The wing of a 6.9 kg drone hangs on a carbon tube that crosses its foam fuselage. This part, one on each side, passes the wing's load into two upright frames.

Requirements, with x forward and z up from the floor the aircraft stands on:

- Span the gap between the frames' faces, from x -80.5 to 56.5, and fit notches 3 mm deep in them, open at the top, at z 118 to 134.
- Hold the glued main tube, 16 mm across, at x 8, z 138.
- Let a removable 7.8 mm tube slide through at x -62, z 135.
- Pass the wing's leads, up to 4 mm thick, which lie side by side from x -44 to -12 at z 137.
- Carry a shelf, 3 mm thick with its underside at z 102, by two tabs 24 mm wide at x -33 and 25.
- Stay below z 152 ahead of x 0, falling to 145 at x -80, under the fuselage skin.
- Take 193 N upward from the main tube, ultimate.
- 600 a year.

The load lies in the plane of the part, so a flat sheet on edge suits it. I use 3 mm plywood, laser-cut, which glues to the tube, the frames and the foam.

The main hole is 16.1 mm, which leaves room for glue. Bearing pressure is 193 / (16 x 3) = 4 MPa. The rear hole is 8.0 mm and stays free of glue, so the 7.8 mm tube slides. Tabs 16 mm high at both ends sit in the frames' notches and set the height. The notches are open at the top, so the upward load crosses by glue alone.

The top edge rises to z 150 and falls to 142 at the rear, as the skin allows. That leaves 3.7 mm over the main hole, so the glue all round the tube matters there. The lead window is 38 x 14 mm, with 10 mm of wood to each tube hole, but only 2.5 mm above its rear corner. Two slots, 24.2 x 3.2 mm, take the shelf.

The model, in FreeCAD:

```python
"""Doubler. Takes the load of centre spar and rear joiner into the formers.

Drawn lying flat: x is the aircraft's x, y is its height z above the floor, and the sheet's thickness is along z.
"""

import FreeCAD as App
import Part
from FreeCAD import Vector

SIDES = (1, -1)
GLUE = 0.1
PLY = 3
FORMER_X = (58, -82)
FORMER_TOP = 134
TAB_H = 16
DOUBLER_Z, DOUBLER_TOP = 96, [(56, 148), (0, 150), (-80, 142)]
SHELF_Z, SHELF_X, SHELF_L, SHELF_TAB = 102, -4, 116, 24
WING_Z = 127  # underside


class Spar:
    def __init__(self, x, d):
        self.x = x
        self.d = d


MAIN, REAR = Spar(8, 16), Spar(-62, 10)
TUBE_WALL = 1
LID_T = 3
LID_Z = WING_Z + LID_T
PLUG_X = -29
PLUG_Z = 138
WINDOW = (38, 13)


def spar_z(spar):
    return LID_Z + spar.d / 2


def bore(spar):
    return spar.d - 2 * TUBE_WALL


def centre_way(spar):
    """Across the hole in the centre section: the centre spar is glued in, and the rear joiner slides."""
    return spar.d + GLUE if spar is MAIN else bore(spar)


def centred_box(x, y, length, width):
    return Part.makeBox(length, width, PLY, Vector(x - length / 2, y - width / 2, 0))


front, rear, tab = FORMER_X[0] - PLY / 2, FORMER_X[1] + PLY / 2, (FORMER_TOP - TAB_H, FORMER_TOP)
outline = [(rear, DOUBLER_Z), (front, DOUBLER_Z), (front, tab[0]), (front + PLY, tab[0]), (front + PLY, tab[1]), (front, tab[1]), (front, DOUBLER_TOP[0][1]), DOUBLER_TOP[1],
           (rear, DOUBLER_TOP[2][1]), (rear, tab[1]), (rear - PLY, tab[1]), (rear - PLY, tab[0]), (rear, tab[0])]
points = [Vector(x, y, 0) for x, y in outline]
doubler = Part.Face(Part.makePolygon(points + points[:1])).extrude(Vector(0, 0, PLY))

openings = []
for spar in (MAIN, REAR):
    openings.append(Part.makeCylinder(centre_way(spar) / 2, PLY, Vector(spar.x, spar_z(spar), 0)))

window = centred_box(PLUG_X, PLUG_Z - 2, WINDOW[0], WINDOW[1] + 1)
corners = [e for e in window.Edges if e.BoundBox.ZLength > PLY / 2]
openings.append(window.makeFillet(3, corners))

for s in SIDES:
    openings.append(centred_box(SHELF_X + s * SHELF_L / 4, SHELF_Z + PLY / 2 + GLUE, SHELF_TAB + 2 * GLUE, PLY + 2 * GLUE))

result = doubler.cut(openings)
Part.show(result)
```
